Each rear wheel needs a brake drum that is also its hub. Datum: the wheel's middle plane, on the axle's axis, outward positive.

Two shoes, at most 128.8 mm across when released, work from −55 to −25. The fixed backplate has a rim of 146 mm bore from −55 to −49 that should shield the drum's mouth. The shaft is 19.04 mm with a 6×6×25 key; its spacer ends at −29, and the nut's washer bears at 1.

The wheel has a 58 mm bore and a 14 mm thick pad that rests at −4. It is held by four M10×35 studs on a 100 mm circle, with a 12.3 mm knurl (12.04 mm at its mean), 18 mm heads and 10 mm nuts.

The shaft can bring 100 N m. One brake alone must hold 64 N m. At worst the wheel carries 880 N. Water and grit get in. Make 200 a year.

Wheel, brake and shaft meet in this piece, so run-out decides how it is made. It is sand-cast in ductile iron, which wears well under shoes and stands pressed studs and a pressed shaft. Pilot, wheel face and shaft seat are turned in one chucking and the friction face in the next.

The friction face is 130 mm across and runs from −53 to −22, 3 mm past the outer end of the shoes. At the mouth they stand out by 2 mm, and the edge has a 1 mm chamfer, so they bear on 27 of their 30 mm. That is a miss: the other 3 mm don't wear down and leave a ridge that rubs on the mouth. The drum can't reach to −55, where the backplate stands, so the linings must be cut back to −52; the same 27 mm still brake. The wall is 6 mm at the mouth and thins to 5.2 mm at −22. At 142 mm outside, the mouth turns inside the backplate's rim with 2 mm of gap and 4 mm of overlap, which keeps out most grit.

The web is 11.6 mm thick, spot-faced to 10 behind each stud. Stud length asks for that: 10 + 14 + 10 = 34 of the 35 mm. The 57.9 mm pilot centres the wheel. The boss runs back to −29, which gives a 30 mm long bore for key and press fit.

CAD program (build123d, mm):

```python
"""Drum."""

import math
from build123d import *

LEAD_IN = 0.6


def hole(at, along, d, depth, **more):
    """A drilled hole; more: tap, tap_depth, pitch, ream, countersink, angle (180: flat bottom)."""
    return {"at": list(at), "along": list(along), "d": d, "depth": depth, **more}


def ring_of(count, pcd, first=0):
    return [(pcd / 2 * math.cos(a), pcd / 2 * math.sin(a)) for a in (math.radians(first + 360 * k / count) for k in range(count))]


DOWN = (0, 0, -1)
UP = (0, 0, 1)
BEARINGS = {"6204": (20, 47, 14, 28.6), "6005": (25, 47, 12, 32), "6002": (15, 32, 9, 20.4), "6201": (12, 32, 10, 18.4)}  # bore, outside, width, inner ring
KEYWAYS = {5: (3, 2.3), 6: (3.5, 2.8)}  # DIN 6885: depth in the shaft, in the hub
MOUNT_Z = -4
RIM_BORE = 58
STUDS = ring_of(4, 100, 45)  # four M10 on a 100 circle
HUB_OUT = 1
HUB_FLANGE_Z = -14
SPACER_L = 15
WHEEL_BEARING_W = BEARINGS["6204"][2]
PILOT = [(RIM_BORE / 2 - 0.05, MOUNT_Z), (RIM_BORE / 2 - 0.05, HUB_OUT, 1)]
STUD_HOLES = [hole((x, y, MOUNT_Z), DOWN, 11.8, 15, ream=12) for x, y in STUDS]
DRUM_HUB_BORE = 19
BACKPLATE_Z = -58
AXLE_CLIP_Z = BACKPLATE_Z + WHEEL_BEARING_W
DRUM_BORE, DRUM_R, DRUM_MOUTH, DRUM_LAND, DRUM_BOSS_R, DRUM_BOSS_Z = 130, 71, -53, -22, 19, AXLE_CLIP_Z + SPACER_L
DRUM_WEB_Z = HUB_FLANGE_Z - 1.6
DRUM_OUTSIDE = [(DRUM_R, DRUM_MOUTH), (DRUM_R - 1.2, MOUNT_Z - 3), (DRUM_R - 4, MOUNT_Z), *PILOT]
DRUM_INSIDE = [(DRUM_BOSS_R, DRUM_BOSS_Z), (DRUM_BOSS_R + 0.5, DRUM_WEB_Z - 3), (DRUM_BOSS_R + 3.5, DRUM_WEB_Z), (60, DRUM_WEB_Z), (62.5, DRUM_WEB_Z - 2.5), (62.7, DRUM_LAND), (DRUM_BORE / 2, DRUM_LAND), (DRUM_BORE / 2, DRUM_MOUTH, 1)]
DRUM_KEY, DRUM_SEAT = (6, 25, -14.5), [(DRUM_HUB_BORE / 2, HUB_OUT), (DRUM_HUB_BORE / 2, DRUM_BOSS_Z, LEAD_IN)]
STUD_SEATS = [hole((x, y, DRUM_WEB_Z - 1), UP, 20, HUB_FLANGE_Z - DRUM_WEB_Z + 1, angle=180) for x, y in STUDS]
HANGING = (Align.CENTER, Align.CENTER, Align.MAX)


def chamfered(points):
    """The corners of a closed outline; a third number breaks that corner."""
    out = []
    for k, p in enumerate(points):
        if len(p) == 2:
            out.append(tuple(p))
            continue
        for q in (points[k - 1], points[(k + 1) % len(points)]):
            far = math.dist(p[:2], q[:2])
            out.append((p[0] + (q[0] - p[0]) * p[2] / far, p[1] + (q[1] - p[1]) * p[2] / far))
    return out


def half_section(points):
    """Radius and height, to be revolved about z."""
    with BuildSketch(Plane.XZ) as sketch:
        with BuildLine():
            Polyline(*chamfered(points), close=True)
        make_face()
    return sketch.sketch


def drill(holes):
    for h in holes:
        with Locations(Plane(h["at"], z_dir=-Vector(h["along"]))):
            Cylinder(h.get("ream", h["d"]) / 2, h["depth"], align=HANGING, mode=Mode.SUBTRACT)
            if "tap" in h:
                Cylinder(h["tap"] / 2, h["tap_depth"], align=HANGING, mode=Mode.SUBTRACT)
            if "countersink" in h:
                Cone(h["d"] / 2, h["countersink"] / 2, (h["countersink"] - h["d"]) / 2, align=HANGING, mode=Mode.SUBTRACT)


def hub_keyway(d, width, low, high):
    with Locations((0, 0, low)):
        Box(d / 2 + KEYWAYS[width][1], width, high - low, align=(Align.MIN, Align.CENTER, Align.MIN), mode=Mode.SUBTRACT)


with BuildPart() as drum:
    revolve(half_section(DRUM_OUTSIDE + DRUM_SEAT + DRUM_INSIDE), Axis.Z)
    hub_keyway(DRUM_HUB_BORE, DRUM_KEY[0], DRUM_BOSS_Z, HUB_OUT)
    drill(STUD_SEATS + STUD_HOLES)

result = drum.part
```
